An oil seal sits in a 38 mm bore at the front of a pump's crankcase, and something must keep it from creeping out. Count forwards from the seal's front face.

The head block closes the space at 37 mm. The 38 mm bore surrounds your part up to 12 mm; from there on it stands free in a recess that drains downwards. Inside, a stem carries a 28 mm slinger disc, 1 mm thick, to and fro between 4 and 35 mm. Water thrown off by the disc must get out into the recess, whichever way round the fitter inserts your part, top or bottom up.

The only load is the seal's light push. Expect water drips, oil film and a warm case. We use 6,000 a year, and this should be among the cheapest pieces in the pump.

The load is slight and the place is wet, so a moulded polypropylene sleeve does the job at little cost. It is 37 mm long and fills the space between seal and block.

The outside is 37.8 mm at the seal end, which slips into the 38 mm bore. The wall is an even 2.5 mm, which leaves more than 2 mm round the slinger at the narrow end. Inside and outside both taper by 0.6° so that the sleeve leaves the mould.

Two opposite slots, 8 mm wide, run back 22 mm from the front end. They start at 15 mm, beyond the bore, so water drains through whichever one is below.

The gate sits on a flat 0.6 mm deep at the seal end. What remains of it has 0.7 mm to the bore and can't jam there.

The model, in FreeCAD:

```python
"""Seal retainer."""

import math
import FreeCAD as App
import Part
from FreeCAD import Vector

CASE_FRONT = 190
ROD_SEAL_X, ROD_SEAL_D, ROD_SEAL_WIDTH = 144, 38, 7
SEAL_WASHER = (37.7, 22, 2)
RETAINER_WALL, RETAINER_SLOT, RETAINER_DRAFT = 2.5, (8, 22), 0.6
RETAINER_D, GATE_FLAT = ROD_SEAL_D - 0.2, 0.6  # a flat keeps the gate's vestige clear of the seal bore
RETAINER_X = ROD_SEAL_X + SEAL_WASHER[2] + ROD_SEAL_WIDTH


def slope(degrees):
    return math.tan(math.radians(degrees))


def drafted(d, height, degrees):
    """A boss or core of diameter d at the origin, narrowing along +Z."""
    return Part.makeCone(d / 2, d / 2 - height * slope(degrees), height)


def retainer_core():
    return drafted(RETAINER_D - 2 * RETAINER_WALL, CASE_FRONT - RETAINER_X, RETAINER_DRAFT)


def prism(points, half_length):
    """A closed (y, z) profile extruded along X, half_length each way."""
    outline = [Vector(-half_length, y, z) for y, z in points]
    face = Part.Face(Part.makePolygon(outline + outline[:1]))
    return face.extrude(Vector(2 * half_length, 0, 0))


length, (width, depth) = CASE_FRONT - RETAINER_X, RETAINER_SLOT
flat_y = RETAINER_D / 2 - GATE_FLAT
gate_flat = prism(
    [
        (flat_y, 0),
        (RETAINER_D, 0),
        (RETAINER_D, length),
        (flat_y - length * slope(RETAINER_DRAFT), length),
    ],
    RETAINER_D / 2,
)

sleeve = (
    drafted(RETAINER_D, length, RETAINER_DRAFT)
    .cut(gate_flat)  # gate flat
    .cut(retainer_core())
)
top_y = width / 2 + depth * slope(2)
drain_slots = prism(  # drain slots
    [
        (-width / 2, length - depth),
        (width / 2, length - depth),
        (top_y, length),
        (-top_y, length),
    ],
    ROD_SEAL_D,
)

result = sleeve.cut(drain_slots)
Part.show(result)
```
